Inner of two nested filter baskets in a pool robot. It collects leaves and grit, up to 4 litres and 40 N wet, while a finer basket outside catches the rest.

Heights are from the outer basket's rim, y backward from its centre. That basket measures 218 x 198 mm inside at the rim and narrows by 2.5 degrees a side; its floor is 161 mm down. A round notch in its rear wall, 57.5 mm in radius inside, is centred at y 99. Dirty water comes up through a channel of 147 x 35 mm at y -62, whose collar ends 155.8 mm down. A rubber flap, 152 x 40 mm, must stop debris falling back. It has three 3 mm pegs for a 2.5 mm wall, at x -55, 0 and 55, 14.5 mm ahead of the channel's middle.

The cover rests 2 mm above the outer rim. Woven panels of 150 micron, 0.5 mm thick, are supplied: front 178 x 149.5, sides 158 x 149.5, floor 190 x 65, and a curved one for the rear. 40,000 a year.

The basket hangs by a 2 mm flange on the outer rim, which fills the space under the cover. Its walls keep 3.5 mm from the outer basket and its floor 5.5 mm, so water can leave through every panel. About 4.3 litres remain inside.

It is a PP frame moulded over the mesh, so nothing is glued or clipped. Walls are 2.5 mm. Each flat panel gets three windows. The rear panel gets seven narrow ones, because its bars must hold the mesh to the curve.

The incoming water rises in a duct that stands about 50 mm above the floor, so the first 1.1 litres or so of settled debris lie below its mouth. In a fuller basket only the flap holds the debris back. A ledge on top carries the flap and its three peg holes, and leaves an opening of 145 x 27 mm, which the flap covers.

The 2.5 degree taper matches the outer basket and lets the frame leave its mould.

CAD program (build123d, mm):

```python
"""Coarse basket, placed as in the robot: y backward, z up; the outer basket's rim lies at z 207.5 and its centre at y -15."""

import functools
import math
from build123d import *

RIGHT, LEFT = -1, 1  # the robot's sides, as the sign of x
SIDES = (RIGHT, LEFT)
WALL = 2.5
RIB = 2
DRAFT, FINE_DRAFT = 1, 0.75
INLET_Y = -77
DUCT_WIDTH = 147
DUCT_DEPTH = 35
PUMP_Y = 84
BASKET_Y = -15
BASKET_TOP = 207.5
BASKET_TAPER = 2.5
BASKET_WIDTH, BASKET_DEPTH, BASKET_CORNER, BASKET_RIM, BASKET_NEST = 223, 203, 22, 4.5, 6
NOTCH_RADIUS, NOTCH_CORNER, FLOOR_MESH, FLOOR_MESH_Y = 55, 18, (190, 65), -52  # the notch in the rear wall makes room for the pump, whose axis is at PUMP_Y
COARSE_Z, RISER_TOP, MESH, MESH_BORDER, MESH_MARGIN = 52, 105, 0.5, 4, 3
REAR_MESH_INSET, REAR_BAR, REAR_BAR_X = 12, 3, (16, 43, 70)  # the rear panel and the bars between its windows
CLASP_BAR_Y = 12  # half the middle window's span in a side wall with a backing; not used in this basket
FLAP_PEG = 3
FLAP_PEG_X = (-55, 0, 55)
FLAP_PEG_Y = INLET_Y - DUCT_DEPTH / 2 + 3
CAP_Z = BASKET_TOP + RIB


def lean(height, draft=DRAFT):
    return abs(height) * math.tan(math.radians(draft))


def outline(points):
    """A face in XY through (x, y) or (x, y, corner radius)."""
    area = sum(a[0] * b[1] - a[1] * b[0] for a, b in zip(points, [*points[1:], points[0]]))
    face = Face(Wire.make_polygon([(p[0], p[1], 0) for p in (points if area > 0 else points[::-1])]))
    for x, y, radius in (p for p in points if len(p) > 2 and p[2] > 0):
        face = face.fillet_2d(radius, [face.vertices().sort_by_distance((x, y, 0))[0]])
    return face


def panel(x0, x1, y0, y1, radius=0):
    return outline([(x0, y0, radius), (x1, y0, radius), (x1, y1, radius), (x0, y1, radius)])


def prism(face, z0, z1, draft=0):
    """The face at z0, drawn out to z1 and narrowing by the draft."""
    solid = Solid.extrude(face, (0, 0, abs(z1 - z0)))
    if draft:
        solid = solid.draft([f for f in solid.faces() if abs(f.normal_at().Z) < 0.5], Plane.XY, draft)
    return Pos(0, 0, z0) * (solid if z1 > z0 else solid.mirror(Plane.XY))


def brick(x0, x1, y0, y1, z0, z1):
    return Solid.make_box(abs(x1 - x0), abs(y1 - y0), abs(z1 - z0), Plane((min(x0, x1), min(y0, y1), min(z0, z1))))


def pad(x0, x1, y0, y1, root, tip, radius=0, draft=FINE_DRAFT):
    """A drafted block that has these sizes at its tip."""
    more = lean(tip - root, draft)
    return prism(panel(min(x0, x1) - more, max(x0, x1) + more, min(y0, y1) - more, max(y0, y1) + more, radius and radius + more), root, tip, draft)


def peg(d, root, tip, at=(0, 0), draft=FINE_DRAFT):
    """A boss or a cored hole along z that has the diameter d at its tip."""
    plane = Plane((at[0], at[1], root), x_dir=(1, 0, 0), z_dir=(0, 0, tip - root))
    if draft:
        return Solid.make_cone(d / 2 + lean(tip - root, draft), d / 2, abs(tip - root), plane)
    return Solid.make_cylinder(d / 2, abs(tip - root), plane)


def rod(d, z0, z1, at=(0, 0)):
    return peg(d, z0, z1, at, 0)


def along_y(solid):
    """What was drawn in (x, z) and drawn out toward -y."""
    return Plane.XZ * solid


def basket_plan(depth, front=0):
    """The outer basket's outline in plan, sunk by depth, and by front more at the front."""
    x, y = BASKET_WIDTH / 2 - depth, BASKET_DEPTH / 2 - depth
    plan = (panel(-x, x, BASKET_Y - y + front, BASKET_Y + y, BASKET_CORNER - depth) - Face(Wire.make_circle(NOTCH_RADIUS + depth, Plane((0, PUMP_Y, 0))).rotate(Axis((0, PUMP_Y, 0), (0, 0, 1)), 90))).face()
    return plan.fillet_2d(NOTCH_CORNER - depth, [plan.vertices().sort_by_distance((side * (NOTCH_RADIUS + depth), BASKET_Y + y, 0))[0] for side in SIDES])


@functools.cache
def basket_body(depth, bottom):
    """The tapered body of a filter basket, sunk by depth at the sides."""
    return prism(basket_plan(depth), CAP_Z, bottom, BASKET_TAPER)


def duct(more, root, tip):
    return pad(-DUCT_WIDTH / 2 - more, DUCT_WIDTH / 2 + more, INLET_Y - DUCT_DEPTH / 2 - more, INLET_Y + DUCT_DEPTH / 2 + more, root, tip, 4 + more)


FRONT, LEFT_WALL, BOTTOM, RIGHT_WALL = range(4)


def mesh_place(nest, bottom, face):
    """A mesh panel's place: x along it, y up or forward, z outward from the wall's inner face."""
    if face == BOTTOM:
        return Pos(0, FLOOR_MESH_Y + FLOOR_MESH[1], bottom + WALL) * Rot(180, 0, 0)
    reach = (BASKET_DEPTH if face == FRONT else BASKET_WIDTH) / 2 - nest - WALL - lean(CAP_Z - bottom - MESH_MARGIN, BASKET_TAPER)
    return Pos(0, BASKET_Y) * Rot(0, 0, 90 * face) * Pos(0, -reach, bottom + MESH_MARGIN) * Rot(90 + BASKET_TAPER, 0, 0)


def mesh_size(bottom, face):
    """Width and height of a panel."""
    width = BASKET_WIDTH if face == FRONT else BASKET_DEPTH
    return FLOOR_MESH if face == BOTTOM else (width - 2 * BASKET_CORNER - 1, BASKET_TOP - bottom - 2 * MESH_MARGIN)


def rear_span(nest, bottom):
    """Half the width, the foot and the top of the rear panel."""
    return BASKET_WIDTH / 2 - nest - REAR_MESH_INSET, bottom + MESH_MARGIN, BASKET_TOP - MESH_MARGIN


def rear_mesh(nest, bottom):
    """The panel that follows the rear wall round the pump."""
    half, foot, top = rear_span(nest, bottom)
    with BuildPart() as mesh:
        add(basket_body(nest + WALL - MESH, bottom) & brick(-half, half, 0, BASKET_DEPTH, foot, top))
        add(basket_body(nest + WALL, bottom), mode=Mode.SUBTRACT)
    return mesh.part


def rear_windows(nest, bottom):
    """Narrow, so that the bars hold the mesh to its curve."""
    half, foot, top = rear_span(nest, bottom)
    edges = sorted(side * x for side in SIDES for x in (half - MESH_BORDER, *(at + way * REAR_BAR / 2 for at in REAR_BAR_X for way in SIDES)))
    return [along_y(prism(panel(x0, x1, foot + MESH_BORDER, top - MESH_BORDER, 3), -BASKET_Y - BASKET_DEPTH / 2, 0, 0.55)) for x0, x1 in zip(edges[::2], edges[1::2])]


def basket_frame(nest, bottom, top, rim, backing=0):
    """A tapered frame with a rim; its windows are closed by the mesh that it is moulded over."""
    with BuildPart() as frame:
        add(basket_body(nest, bottom) & brick(-150, 150, -150, 150, bottom, top))
        add(prism(basket_plan(-rim), top - RIB, top))
        add(basket_body(nest + WALL, bottom + WALL), mode=Mode.SUBTRACT)
        cuts = [rear_mesh(nest, bottom), *rear_windows(nest, bottom)]
        for face in range(4):
            width, height = mesh_size(bottom, face)
            step = (width - 2 * MESH_BORDER + 4) / 3
            bar, short = (CLASP_BAR_Y, backing) if backing and face in (LEFT_WALL, RIGHT_WALL) else (0.5 * step, 0)
            spans = ((-1.5 * step, -bar, height), (-bar, bar, height - short), (bar, 1.5 * step, height))
            windows = [prism(panel(x0 + 2, x1 - 2, MESH_BORDER, end - MESH_BORDER, 3), WALL + 1, 0, 4) for x0, x1, end in spans]
            cuts += [mesh_place(nest, bottom, face) * cut for cut in (*windows, prism(panel(-width / 2, width / 2, 0, height, 2), -1, MESH))]
        add(cuts, mode=Mode.SUBTRACT)
    return frame.part


front = INLET_Y - DUCT_DEPTH / 2
with BuildPart() as basket:  # 150 micron
    add(basket_frame(BASKET_NEST, COARSE_Z, CAP_Z, BASKET_RIM - 2))
    # riser, with a ledge for the flap and holes for its pegs
    add(duct(WALL, COARSE_Z + 1, RISER_TOP))
    add(duct(0, COARSE_Z, RISER_TOP - WALL), mode=Mode.SUBTRACT)
    add(prism(panel(1 - DUCT_WIDTH / 2, DUCT_WIDTH / 2 - 1, front + 7, front + DUCT_DEPTH - 1, 3), RISER_TOP - WALL, RISER_TOP), mode=Mode.SUBTRACT)
    add([rod(FLAP_PEG, RISER_TOP - WALL, RISER_TOP, (x, FLAP_PEG_Y)) for x in FLAP_PEG_X], mode=Mode.SUBTRACT)

result = basket.part
```
